- This part closes the front of a stacker's shoulder and holds down the leg that passes through it.
- Datum: centre line x = 0, shoulder front y = 0, floor z = 0.
- Leg: tube 150 x 60 mm with 10 mm corners, x = 650 to 800, z = 45 to 105. It ends 150 mm inside.
- Mast wall: outer face at x = 420. Side plate: inner face at x = 792.
- Floor plate: z = 45 to 60, its front edge at y = 15 from x = 420 to 610, then set back to y = 55 as far as the leg.
- Top plate: underside at z = 247 out to x = 628, then falling at 21°; inside bend radius 12.
- The leg's wheel pushes up with 8 kN at y = -885. The leg's underside is highly stressed in tension.
- 300 needed yearly, left and right.

If the leg were held only at this plate and at its inner end, the plate would have to press it down with 8 x 1,035/150 = 55 kN. That force acts on the leg's top, so the metal belongs above the leg. The plate steps over the tube and leaves its underside free: a weld there would cross the fibres with the highest tension.

I cut it by laser from 15 mm S355. On the flat of the leg's top it bears on 130 x 15 mm, about 28 MPa. The inner corner of the step has the tube's own 10 mm radius, so the weld gap stays even.

Beside the leg the plate reaches down to z = 45 and covers the floor plate's front edge. Its top follows the underside of the top plate, bend included. Turned over, the same blank fits the other shoulder.

The part in build123d (millimetres):

```python
"""Shoulder front, drawn flat: x is as in the vehicle, y is the height above the floor, z runs through the thickness."""

import math
from build123d import *

HALF_WIDTH = 800
LEG_W = 150
LEG_H = 60
LEG_R = 10
LEG_TOP = 105
LEG_BOTTOM = LEG_TOP - LEG_H
LEG_SIDE = HALF_WIDTH - LEG_W
FRONT_T = 15
SHOULDER_T = 8
BEND_R = 12
SHOULDER_TOP = 255
SHOULDER_KNEE = 630
SHOULDER_SLOPE = 21
BAY_X, BAY_T = 400, 20


def outline(*corners, mode=Mode.ADD):
    """A polygon; a third number rounds that corner."""
    face = Face(Wire.make_polygon([c[:2] for c in corners]))
    for c in corners:
        if len(c) > 2:
            face = face.fillet_2d(c[2], [face.vertices().sort_by_distance((c[0], c[1], 0))[0]])
    add(face if face.normal_at().Z > 0 else -face, mode=mode)


def under_lid(x):
    """Height of the shoulder lid's underside, on its slope."""
    slope = math.radians(SHOULDER_SLOPE)
    return SHOULDER_TOP - (x - SHOULDER_KNEE) * math.tan(slope) - SHOULDER_T / math.cos(slope)


inside, knee = HALF_WIDTH - SHOULDER_T, SHOULDER_KNEE - SHOULDER_T * math.tan(math.radians(SHOULDER_SLOPE / 2))
with BuildPart() as front:
    with BuildSketch():
        outline((BAY_X + BAY_T, LEG_BOTTOM), (LEG_SIDE, LEG_BOTTOM), (LEG_SIDE, LEG_TOP, LEG_R), (inside, LEG_TOP), (inside, under_lid(inside)),
                (knee, SHOULDER_TOP - SHOULDER_T, BEND_R), (BAY_X + BAY_T, SHOULDER_TOP - SHOULDER_T))  # it straddles the leg: no seam crosses the leg's underside
    extrude(amount=FRONT_T)

result = front.part
```
